The cross beam of a gantry stands on two carriages, each 60 mm wide, and this part joins beam and carriage; it passes on up to 1,000 N along the carriage's travel. Take the carriage's top as zero height and the beam's back as zero depth, with depth growing to the rear. The carriage has M6 threads 24 mm either side of the middle, at -57 and +43 mm, the rear pair with 8 mm centring sleeves standing 2.5 mm proud. The beam's lower side lies 11 mm up and its upper side 71 mm, and size 6 T-slots in its back, 21 and 61 mm up, take M5 screws 15 mm either side of the middle. Behind the beam a cable tray rests 56.5 mm up, held by a T-nut at +33 mm, and a chain post bolts to one flank with M6 at +52/50.5 and +59.5/8 mm. Plan for 300 a year, used indoors.

All the complicated shape lies in one cross-section, so I extrude it in 6063-T6 and cut 60 mm lengths, the carriage's width. The sole is milled flat afterwards.

A sole runs forward under the beam, and an upright 7.5 mm thick stands behind it. Behind the upright a closed box, 56.5 mm high, stiffens the corner and carries the tray on its own T-slot.

The front carriage screws sit in a channel under the beam. Its floor is 4.5 mm thick, so a 6 mm head ends 0.5 mm below the beam. These screws must go in before the beam does. The rear ones sit inside the box and are turned through 6 mm holes in its roof. The lower beam screws pass through 11 mm holes in the rear wall.

Two ports in the section are tapped M6 for the post. Seats for the sleeves fix the angle's place on the carriage.

CAD program (CadQuery, mm):

```python
"""Adapter angle. z = 80 is the carriage's top, y = 82 the beam's back, with y growing to the rear, and x = 0 the middle of the width."""

import cadquery as cq

WIDTH = 60
HALF = WIDTH / 2
FOOT_GROOVE_X = 20
GROOVE_6 = [(3.1, 0), (3.1, 2.5), (6, 2.5), (6, 6), (3.1, 9)]  # half width and depth of a size 6 T-slot
FACE_Z = 80
GRID_ACROSS = 48
SLEEVE_D = 8
SLEEVE_L = 4
SLEEVE_SEAT = 1.5
Y_BACK, Y_CENTRE_Z = 82, 121
ADAPTER_FRONT, ADAPTER_REAR, ADAPTER_TOP, UPRIGHT_T = 16.5, 147.5, 136.5, 7.5
ADAPTER_LIP, ADAPTER_LIP_Z, CHANNEL_W, CHANNEL_Z = 3, 90, 11, 84.5
HOLLOW_REAR, HOLLOW_Z, HOLLOW_TOP, HOLLOW_R = 136, 88.5, 124.5, 4
TOP_GROOVE_Y, REAR_GROOVE_Z = 115, 118.5
ADAPTER_PORTS = [(134, 130.5), (141.5, 88)]
ADAPTER_SCREWS_Y, MODULE_SCREW_X, KEY_WAY_D, HEAD_WAY_D = (25, 125), 15, 6, 11
PITCH = {3: 0.5, 4: 0.7, 5: 0.8, 6: 1, 8: 1.25, 12: 1, 23: 1}
CLEARANCE = {3: 3.4, 4: 4.5, 5: 5.5, 6: 6.6, 8: 9}
SIDES = (-1, 1)


def both_halves(half):
    return half + [(-x, y) for x, y in reversed(half) if x]


def span(x0, x1, y0, y1):
    return [(x0, y0), (x1, y0), (x1, y1), (x0, y1)]


def t_slot(shape, mouth, angle):
    """A T-slot along the whole width; at angle 0 it opens upward."""
    return (
        cq.Workplane("YZ", origin=(0, *mouth))
        .transformed(rotate=(0, 0, angle))
        .polyline(both_halves([(w, -d) for w, d in shape]))
        .close()
        .extrude(HALF, both=True)
    )


def holes(plane, origin, points, d, depth):
    """Holes from points on the plane; a positive depth runs along its normal."""
    return cq.Workplane(plane, origin=origin).pushPoints(points).circle(d / 2).extrude(depth)


UPRIGHT_Y = Y_BACK + UPRIGHT_T
MODULE_SCREWS_Z = [Y_CENTRE_Z + side * FOOT_GROOVE_X for side in SIDES]
ADAPTER_BOX = [(ADAPTER_REAR, FACE_Z), (ADAPTER_REAR, ADAPTER_TOP), (UPRIGHT_Y, ADAPTER_TOP), (UPRIGHT_Y, Y_CENTRE_Z + HALF), (Y_BACK, Y_CENTRE_Z + HALF)]

channel, seat = ADAPTER_FRONT + ADAPTER_LIP, Y_CENTRE_Z - HALF
section = [
    (ADAPTER_FRONT, FACE_Z),
    *ADAPTER_BOX,
    (Y_BACK, seat),
    (channel + CHANNEL_W, seat),
    (channel + CHANNEL_W, CHANNEL_Z),
    (channel, CHANNEL_Z),
    (channel, ADAPTER_LIP_Z),
    (ADAPTER_FRONT, ADAPTER_LIP_Z),
]
lip_edges = cq.selectors.BoxSelector(
    (-1, ADAPTER_FRONT - 0.5, ADAPTER_LIP_Z - 0.5), (1, channel + 0.5, ADAPTER_LIP_Z + 0.5)
)
hollow = (
    cq.Workplane("YZ")
    .polyline(span(UPRIGHT_Y, HOLLOW_REAR, HOLLOW_Z, HOLLOW_TOP))
    .close()
    .extrude(HALF, both=True)
    .edges("|X")
    .fillet(HOLLOW_R)
)
ports = cq.Workplane("YZ").pushPoints(ADAPTER_PORTS).circle((6 - PITCH[6]) / 2).extrude(HALF, both=True)

adapter = (
    cq.Workplane("YZ")
    .polyline(section)
    .close()
    .extrude(HALF, both=True)
    .edges(lip_edges)
    .fillet(1)
    .cut(hollow)
    .cut(t_slot(GROOVE_6, (TOP_GROOVE_Y, ADAPTER_TOP), 0))
    .cut(t_slot(GROOVE_6, (ADAPTER_REAR, REAR_GROOVE_Z), -90))
    .cut(ports)
)

rows = [side * GRID_ACROSS / 2 for side in SIDES]
columns = [side * MODULE_SCREW_X for side in SIDES]
carriage_screws = [(x, y) for x in rows for y in ADAPTER_SCREWS_Y]
sleeves = [(x, ADAPTER_SCREWS_Y[1]) for x in rows]
module_screws = [(x, z) for x in columns for z in MODULE_SCREWS_Z]
screw_ways = [(x, MODULE_SCREWS_Z[0]) for x in columns]

adapter = (
    adapter
    # carriage screws
    .cut(holes("XY", (0, 0, FACE_Z), carriage_screws, CLEARANCE[6], HOLLOW_Z - FACE_Z))
    # sleeve seats
    .cut(holes("XY", (0, 0, FACE_Z), sleeves, SLEEVE_D, SLEEVE_L - SLEEVE_SEAT + 0.2))
    # key ways
    .cut(holes("XY", (0, 0, ADAPTER_TOP), sleeves, KEY_WAY_D, HOLLOW_TOP - ADAPTER_TOP))
    # module screws
    .cut(holes("XZ", (0, Y_BACK, 0), module_screws, CLEARANCE[5], -UPRIGHT_T))
    # screw ways
    .cut(holes("XZ", (0, ADAPTER_REAR, 0), screw_ways, HEAD_WAY_D, ADAPTER_REAR - HOLLOW_REAR))
    # post threads
    .cut(holes("YZ", (HALF, 0, 0), ADAPTER_PORTS, 6, -14))
)

result = adapter
```
